This is the left leg of a walking toy robot, 60,000 a year: a broad plate that hides its crank and also carries the arm. Places are from the pivot axis, and outward from the trunk's flank. It rocks 3 degrees each way on a 4 mm steel rod, with a push nut at 21.2 mm. A 4 mm crank pin, 57 mm below and 4 behind the pivot, circles with a 3 mm throw between 2.2 and 7.1 mm out and pushes with 32 N in mid swing. A 3 mm ankle pin, fast in the leg, lies 97 mm below; the foot's top, 90.5 mm below, has a slot from 5.3 mm in front to 10.3 behind. The arm needs a 9.6 mm journal from 12 to 18 mm, a 0.8 mm spring washer behind it, then an 8 mm seat for shim and push-on ring. A load of 84 N acts 12.5 mm inside the flank.

One ABS moulding, hollow toward the trunk with 1.5 mm walls, does all of this without added bearings.

- **Pivot:** a long boss round the rod, standing 0.65 mm proud on the inside so that only it rubs on the trunk. Two core pins form the bore and meet in the outer wall, where it is tightest at 4.15 mm.
- **Arm:** the boss continues outward as the 9.6 mm hub and an 8 mm spigot. The washer's 15 N stays within leg and arm.
- **Crank:** a race 4.4 mm wide drives the leg, and its 11.6 mm height leaves the pin free to rise and fall. Buttresses stand beside its walls.
- **Ankle:** a tongue 14 mm wide and 4.4 thick enters the foot, tied to the plate by three ribs. The 84 N acts 13.5 mm inside its middle and bends it with 84 × 13.5/39 = 29 MPa just above the pin, to be tested.

The plate is 8.5 mm thick, enough to cover the race. Dimples, triangles and ledges are decoration.

The part in FreeCAD (millimetres):

```python
"""Left leg. Origin on the pivot, in the inner face, 0.7 mm outward from the trunk's flank; x points outward, y back and z up."""

import math
import FreeCAD as App
import Part
from FreeCAD import Vector

WALL = 1.5
DRAFT = 0.75  # degrees
PIN_DRAFT = 0.55  # on the arm's hub, ribs and core pins
INSIDE_R, ROOT_R = WALL / 2, 0.4  # in the hidden corners between walls, and at the roots of ribs and bosses
SHAFT_PLAY = 0.15
LIGHT_GRIP = 0.04
FRONT, BACK = -1, 1
X = Vector(1, 0, 0)
PIVOT_Y, PIVOT_Z = -4, 142  # the pivot, from the crank's axis and from the floor
LEG_LENGTH = 97  # pivot to ankle
CRANK_Z, THROW = 85, 3
LEG_THICK = 8.5
LEG_PAD = 10.5
LEG_TOP_R = 17.5
LEG_RING_R = 16
LEG_MID = -PIVOT_Y  # the lower part is even about the crank's axis
LEG_KINK, LEG_END = (26.5, -37), (21, -86.5)  # half width, height
PAD_TOP = [(30, -68.5), (12.5, -61.5)]
DIMPLE_Y, DIMPLE_Z, DIMPLE_D, DIMPLE_DEEP = 14.8, -73.2, 7.3, 1.8
LEDGE_Y, LEDGE_Z, LEDGE_WIDE, LEDGE_OUT = 16, -51.5, 8, 11
HUB_D, HUB_END, THRUST = 9.6, 17.3, 0.65  # the arm's seat, and the boss that bears on the trunk
SPIGOT_D = 8
SPIGOT_LONG = 3
TONGUE, TONGUE_X, ANKLE_R = (-4.5, 9.5), (-1.9, 2.5), 4.5
RIB_COUNT, RIB_LONG, RIB_THICK = 3, 20, 1.3  # over the tongue
CRANK_PIN = 4
RACE_X, RACE_WIDE, RACE_LONG, BUTTRESS = 2.2, CRANK_PIN + 0.4, 2 * THROW + CRANK_PIN + 1.6, 5  # the crank pin's race in the leg
ROD_D = 4
FOOT_PIN = 3
ANKLE_BOSS = 3


def tan(degrees):
    return math.tan(math.radians(degrees))


def polar(radius, degrees, centre=(0, 0)):
    return centre[0] + radius * math.cos(math.radians(degrees)), centre[1] + radius * math.sin(math.radians(degrees))


def bearing(start, end):
    return math.degrees(math.atan2(end[1] - start[1], end[0] - start[0]))


def both_sides(half, about=0):
    return [(about + u, v) for u, v in half] + [(about - u, v) for u, v in reversed(half)]


def outline(x, points, radius=0, inset=0):
    """A closed wire in the upright plane at x, through points in y and z; radius is one for all corners or a list."""
    points = [Vector(x, y, z) for y, z in points]
    radii = radius if isinstance(radius, list) else [radius] * len(points)
    corners = []
    for k, (point, r) in enumerate(zip(points, radii)):
        back = (points[k - 1] - point).normalize()
        onward = (points[(k + 1) % len(points)] - point).normalize()
        inward = (back + onward).normalize()
        half = back.getAngle(onward) / 2
        point = point + inward * (inset / math.sin(half))
        if r:
            r -= inset
            run = r / math.tan(half)
            corners.append((point + back * run, point + inward * (r / math.sin(half) - r), point + onward * run))
        else:
            corners.append((point,))
    edges = []
    for k, corner in enumerate(corners):
        if len(corner) == 3:
            edges.append(Part.Arc(*corner).toShape())
        edges.append(Part.LineSegment(corner[-1], corners[(k + 1) % len(corners)][0]).toShape())
    return Part.Wire(edges)


def oblong(at, wide, high):
    return [(at[0] + u * wide / 2, at[1] + v * high / 2) for u, v in ((-1, -1), (1, -1), (1, 1), (-1, 1))]


def triangle(y, z, wide, high):
    return [(y - wide / 2, z), (y + wide / 2, z), (y, z + high)]


def prism(x, length, points, radius=0, taper=0):
    """Stands on the upright plane at x and runs along x; it narrows by the taper."""
    start = outline(x, points, radius)
    if not taper:
        return Part.Face(start).extrude(X * length)
    end = outline(x + length, points, radius, abs(length) * tan(taper))
    return Part.makeLoft([start, end], True, True)


def peg(start, way, length, d, draft=0):
    """A round boss, d across at its start; it narrows by the draft."""
    if draft:
        return Part.makeCone(d / 2, d / 2 - length * tan(draft), length, start, way)
    return Part.makeCylinder(d / 2, length, start, way)


def bore(piece, start, way, depth, d, draft=0, lead=0):
    """A cored hole in the piece, with a lead-in at its mouth."""
    piece = piece.cut(peg(start, way, depth, d, draft))
    if lead:
        piece = piece.cut(peg(start, way, 1.5 * lead, d + 2 * lead, 45))
    return piece


def lying_at(pieces, x):
    """Those edges or faces that lie in the upright plane at x."""
    return [p for p in pieces if abs(p.BoundBox.XMin - x) < 0.01 and abs(p.BoundBox.XMax - x) < 0.01]


def spare_ribs(room, ribs, rim=None):
    """Takes ribs out of the room, with a radius at their roots; the room's open rim stays sharp."""
    spared = room.cut(ribs)
    old_edges = Part.makeCompound(room.Edges + ribs.Edges)
    roots = []
    for edge in spared.Edges:
        middle = edge.valueAt((edge.FirstParameter + edge.LastParameter) / 2)
        if rim is not None and abs(middle.x - rim) < 0.01:
            continue
        if Part.Vertex(middle).distToShape(old_edges)[0] > 0.001:
            roots.append(edge)
    return spared.makeFillet(ROOT_R, roots)


def leg_outline(x, inset=0):
    half = both_sides([LEG_KINK, LEG_END], LEG_MID)

    def touch(point, way):
        return bearing((0, 0), point) + way * math.degrees(math.acos(LEG_TOP_R / math.hypot(*point)))

    # the flanks meet far above the leg, and the top's arc rounds that corner
    first, last = touch(half[0], 1), touch(half[-1], -1) + 360
    peak = polar(LEG_TOP_R / math.cos(math.radians((last - first) / 2)), (first + last) / 2)
    return outline(x, half + [peak], [0, 3, 3, 0, LEG_TOP_R], inset)


def leg_body(inset=0):
    """The leg plate's solid form, with the raised ring at its top and the pad at its foot."""
    high = LEG_PAD - inset
    body = Part.makeLoft([leg_outline(0, inset), leg_outline(high, inset + high * tan(1))], True, True)
    upper = both_sides([(u, v - inset) for u, v in reversed(PAD_TOP)] + [(PAD_TOP[0][0], 30)], LEG_MID)
    body = body.cut(prism(LEG_THICK - inset, LEG_PAD, upper))
    if not inset:
        body = body.makeFillet(1, [e for e in lying_at(body.Edges, LEG_THICK) if e.CenterOfMass.z > LEG_KINK[1]])
    return body.fuse(peg(Vector(LEG_THICK - inset, 0, 0), X, LEG_PAD - LEG_THICK, 2 * (LEG_RING_R - inset), 10))


race = LEG_MID, CRANK_Z - PIVOT_Z
rib_places = [TONGUE[0] + RIB_THICK / 2 + k * (TONGUE[1] - TONGUE[0] - RIB_THICK) / (RIB_COUNT - 1) for k in range(RIB_COUNT)]

# over the tongue
ribs = Part.makeCompound([
    prism(LEG_PAD - 1, -LEG_PAD, oblong((y, LEG_END[1] + RIB_LONG / 2 + 0.5), RIB_THICK, RIB_LONG), taper=PIN_DRAFT)
    for y in rib_places
])

# round the crank pin, with a buttress behind each
race_wall = prism(RACE_X, LEG_PAD, oblong(race, RACE_WIDE + 2 * WALL, RACE_LONG + 2 * WALL), 1 + WALL, -PIN_DRAFT)
buttresses = prism(RACE_X, LEG_PAD, oblong(race, RACE_WIDE + 2 * (WALL + BUTTRESS), RIB_THICK), taper=-PIN_DRAFT)
race_walls = race_wall.fuse(buttresses).removeSplitter()

rounded = leg_body(WALL)
rounded = rounded.makeFillet(INSIDE_R, lying_at(rounded.Edges, LEG_PAD - WALL))
# the order of the edges shapes the blend where the front flank meets the pad
rim = lying_at(rounded.Faces, LEG_THICK - WALL)[0].OuterWire.Edges
i, j = [k for k, e in enumerate(rim) if e.CenterOfMass.y < 0 and e.CenterOfMass.z < LEG_KINK[1]]
rim[i], rim[j] = rim[j], rim[i]
rounded = rounded.makeFillet(INSIDE_R, rim)

room = spare_ribs(leg_body(WALL), ribs, 0)
room = room.common(rounded).removeSplitter()
room = spare_ribs(room, race_walls)

leg = leg_body().cut(room)
leg = leg.cut(prism(RACE_X, LEG_THICK - WALL - RACE_X, oblong(race, RACE_WIDE, RACE_LONG), 1, PIN_DRAFT))
for way in (FRONT, BACK):
    # dimple with a dome in it
    at = Vector(LEG_PAD, LEG_MID + way * DIMPLE_Y, DIMPLE_Z)
    leg = leg.fuse(peg(at - X, -X, DIMPLE_DEEP + 0.4, DIMPLE_D + 2.4, 5))
    leg = bore(leg, at, -X, DIMPLE_DEEP, DIMPLE_D, 15)
    leg = leg.fuse(Part.makeSphere(1.6, at - X * DIMPLE_DEEP, X, 0, 90, 360))
    # sunk triangle with a ledge
    leg = leg.cut(prism(LEG_THICK, -0.5, triangle(LEG_MID + way * LEDGE_Y, LEDGE_Z - 3, LEDGE_WIDE + 1.6, 11)))
    ledge = oblong((LEG_MID + way * LEDGE_Y, LEDGE_Z), LEDGE_WIDE, 1.5)
    leg = leg.fuse(prism(LEG_THICK - 0.5, LEDGE_OUT - LEG_THICK + 0.5, ledge, taper=3))
leg = leg.cut(prism(LEG_PAD, -0.5, triangle(LEG_MID, DIMPLE_Z + 1.7, 8.5, 8.5)))

# bearing on the cross rod, and the hub for the arm
leg = leg.fuse(peg(Vector(LEG_PAD - WALL, 0, 0), -X, LEG_PAD - WALL + THRUST, ROD_D + 3.6, DRAFT))
pivot = Part.Vertex(LEG_PAD, 0, 0)
root = min(lying_at(leg.Edges, LEG_PAD - WALL), key=lambda e: e.distToShape(pivot)[0])
leg = leg.makeFillet(INSIDE_R, [root])
leg = leg.makeChamfer(0.4, lying_at(leg.Edges, -THRUST))
leg = leg.fuse(peg(Vector(HUB_END, 0, 0), -X, HUB_END - LEG_PAD, HUB_D, -PIN_DRAFT))
leg = leg.makeChamfer(0.3, lying_at(leg.Edges, HUB_END))
leg = leg.fuse(peg(Vector(HUB_END, 0, 0), X, SPIGOT_LONG, SPIGOT_D))
leg = leg.makeChamfer(0.3, lying_at(leg.Edges, HUB_END + SPIGOT_LONG))
for mouth in (-THRUST, HUB_END + SPIGOT_LONG):  # two core pins meet in the wall
    reach = LEG_PAD - WALL / 2 - mouth
    leg = bore(leg, Vector(mouth, 0, 0), X * reach, abs(reach), ROD_D + SHAFT_PLAY + 2 * abs(reach) * tan(PIN_DRAFT), PIN_DRAFT, lead=0.3)

# tongue that carries the ankle pin
tongue_points = [
    (TONGUE[0], LEG_END[1] + 1),
    (-ANKLE_R, -LEG_LENGTH),
    (ANKLE_R - 0.6, -LEG_LENGTH - 1),
    (TONGUE[1], LEG_END[1] - 5),
    (TONGUE[1], LEG_END[1] + 1),
]
tongue_thick = TONGUE_X[1] - TONGUE_X[0]
tongue = prism(TONGUE_X[0], tongue_thick, tongue_points)
tongue = tongue.fuse(Part.makeCylinder(ANKLE_R, tongue_thick, Vector(TONGUE_X[0], 0, -LEG_LENGTH), X))
for y in rib_places:
    tongue = tongue.fuse(prism(0, TONGUE_X[0], oblong((y, LEG_END[1] + 3.5), RIB_THICK - 0.2, 6)))
tongue = tongue.fuse(peg(Vector(0, 0, -LEG_LENGTH), -X, ANKLE_BOSS, FOOT_PIN + 3.6, DRAFT)).removeSplitter()
leg = leg.fuse(tongue)
leg = bore(leg, Vector(-ANKLE_BOSS, 0, -LEG_LENGTH), X, ANKLE_BOSS + TONGUE_X[1], FOOT_PIN - LIGHT_GRIP, lead=0.3)

result = leg
Part.show(result)
```
